The fuse element of a 40.5 kV, 0.5 A link is three coils in series on one ribbed ceramic core, 6 mm across; this is the outer coil, used at both ends, 100,000 a year. It must melt after the middle coil, add at least 0.55 m of wire to the arc's path, and lose no more than 5 W at 0.5 A. From the link's middle, the middle coil of 0.1 mm manganin wire ends at 73.6 mm, with a pitch of 4.6 mm, and the two wires are welded side by side. At the other end, a brass terminal offers four ears, 90° apart and 4 mm wide, with their faces at 219.8 mm; the wire is welded to two of them, about 6 mm from the axis. Packed sand surrounds it all.

To melt later than its 0.1 mm neighbour, this coil uses the same alloy in a thicker stock gauge, 0.15 mm, with 2.25 times the section. It is wound straight on the core.

At the neighbour's pitch of 4.6 mm, 32 turns take 147.2 mm. Pulled taut over the ribs they hold about 0.61 m of wire. The resistance is 0.00043 × 610 / 0.0177 = 15 ohm, so the loss at 0.5 A is 3.7 W. In 0.1 mm wire it would be 8.3 W, over the limit.

The coil starts 71.8 mm from the middle, so it runs beside the middle coil for 150° of a turn, some 8 mm of wire, which gives room for the weld. At the outer end the wire leaves the last rib in a straight line, reaches the flange after 3 mm and runs on to one ear, then across to the next. Two welds thus share the pull, and the bends have a 1 mm radius.

CAD program (FreeCAD, mm):

```python
"""End coil. A thick zone, whose end runs straight off the last rib to an ear of the core cap, and on to the next ear.

z = 0 is where the wire leaves the last rib, 219.0 mm from the link's middle; +Z points away from the middle.
"""

import math
import FreeCAD as App
import Part
from FreeCAD import Vector

CORE_D = 6
EARS = 4
END_WIRE = 0.15
END_R = (CORE_D + END_WIRE) / 2
PITCH = 4.6
TURNS = 32  # in each coil
LEAD_L, WELD_AT, LEAD_R = 3, 5.5, 1  # from the last rib to the flange, and to the weld on the ear; its bends
ZONE_L = TURNS * PITCH
RISE = math.atan(PITCH / (2 * math.pi * END_R))
LEAD_H = LEAD_L * math.tan(RISE)


def helix():
    """The coil's centre line as one smooth curve, up to z = 0."""
    degree, steps = 7, 12  # steps in each turn
    spans = TURNS * steps
    half = math.pi / steps
    r = END_R * (half / math.sin(half)) ** (degree + 1)  # the poles lie outside the curve
    extra = degree + (degree - 1) // 2
    poles = []
    for i in range(-extra, spans + extra + 1):
        angle = 2 * half * i
        poles.append(Vector(r * math.cos(angle), r * math.sin(angle), PITCH * i / steps - ZONE_L))
    knots = [float(i) for i in range(-degree, spans + degree + 1)]
    mults = [degree + 1] + [1] * (len(knots) - 2) + [degree + 1]
    curve = Part.BSplineCurve()
    curve.buildFromPolesMultsKnots(poles, mults, knots, False, degree)
    curve.segment(0, spans)  # the run-out at both ends is not round
    return curve.toShape()


def fillet_polyline(points, radius):
    """Edges of a polyline with rounded corners."""
    edges = []
    start = points[0]
    for before, corner, after in zip(points, points[1:], points[2:]):
        u = (before - corner).normalize()
        v = (after - corner).normalize()
        half = u.getAngle(v) / 2
        setback = radius / math.tan(half)
        p1 = corner + u * setback
        p2 = corner + v * setback
        middle = corner + (u + v).normalize() * (radius / math.sin(half) - radius)
        edges.append(Part.LineSegment(start, p1).toShape())
        edges.append(Part.Arc(p1, middle, p2).toShape())
        start = p2
    edges.append(Part.LineSegment(start, points[-1]).toShape())
    return edges


def wire(path, start, direction, d):
    """Round wire along a path; its section is a circle in twelve arcs."""
    circle = Part.Circle(start, direction, d / 2)
    section = Part.Wire([circle.toShape(math.radians(angle), math.radians(angle + 30)) for angle in range(0, 360, 30)])
    bent = path.makePipeShell([section], True, True)
    # join the strips of the straights and bends into whole faces
    unify = Part.ShapeUpgrade.UnifySameDomain(bent)
    unify.build()
    return unify.shape()


weld = Vector(END_R, WELD_AT, LEAD_H)
next_ear = App.Rotation(Vector(0, 0, 1), 360 / EARS).multVec(weld)
lead = fillet_polyline([Vector(END_R, 0, 0), Vector(END_R, LEAD_L, LEAD_H), weld, next_ear], LEAD_R)
path = Part.Wire([helix()] + lead)

result = wire(path, Vector(END_R, 0, -ZONE_L), Vector(0, math.cos(RISE), math.sin(RISE)), END_WIRE)
Part.show(result)
```
